The wire feeder on a robot's elbow is at welding voltage, 36 V in use, while its steel bracket is earthed with the arm. Something must lie between them. Datum: on top of the bracket's shelf, midway across it and 30 mm behind its front edge; u along the wire, v across.

- Shelf: flat steel, 84 mm wide in v, ending at u = 30, tilted 20°.
- Feeder sole: flat, of glass-filled nylon 8 mm thick, from u = −28 to 28 and v = −38 to 62.
- Four M6 screws pass down through the sole into threads in the shelf, at u = ±18 and v = −29 and 1. The feeder's live metal stays over 20 mm from them.
- At least 5 mm between sole and shelf, through air or along a surface.
- The feeder weighs 4.5 kg and swings with the arm; the screws clamp with about 5 kN each.
- Indoor air with grinding dust. Make 1,500 a year.

A flat plate is enough, so it is cut by laser from 6 mm acetal sheet, holes included. Acetal insulates, takes up very little water and is stiff for a plastic.

Apart from the screws, the 6 mm thickness is the shortest way from sole to shelf. It occurs where the sole overhangs the shelf's edge; elsewhere the plate stands out past the sole. At 60 × 84 mm it covers the shelf's full width and ends flush with its front edge. It reaches 2 mm past the sole in u and 4 mm past its near end in v, so dust there has to bridge more. The steel screws are earthed by the shelf and touch the sole. There the plate does not help: the nylon of the sole insulates, with over 20 mm to the nearest live metal.

Sole and plate share 56 × 80 mm, but the screws press mainly round their holes. From a Ø10 head, 5 kN spreads through the 8 mm sole at about 30° to Ø19. Less the Ø6.6 hole that is 250 mm², and 5,000 ÷ 250 = 20 MPa, which acetal bears. It will still creep a little, so the screws should be checked after the first weeks.

The four holes are Ø6.6, and the corners are rounded 5 mm.

The part in CadQuery (millimetres):

```python
"""Feeder insulator."""

import cadquery as cq

CLEAR = {3: 3.4, 4: 4.5, 5: 5.5, 6: 6.6, 8: 9, 10: 11, 12: 13.5, 16: 18}
INSULATOR_THICK = 6
FEEDER_STRIP_WIDTH = 84

pad = (
    cq.Workplane("XY")
    .rect(60, FEEDER_STRIP_WIDTH)
    .extrude(INSULATOR_THICK)
    .edges("|Z")
    .fillet(5)
)
pad = (
    pad.copyWorkplane(cq.Workplane("XY", origin=(0, -14, INSULATOR_THICK)))
    .rarray(36, 30, 2, 2)
    .hole(CLEAR[6])
)

result = pad
```
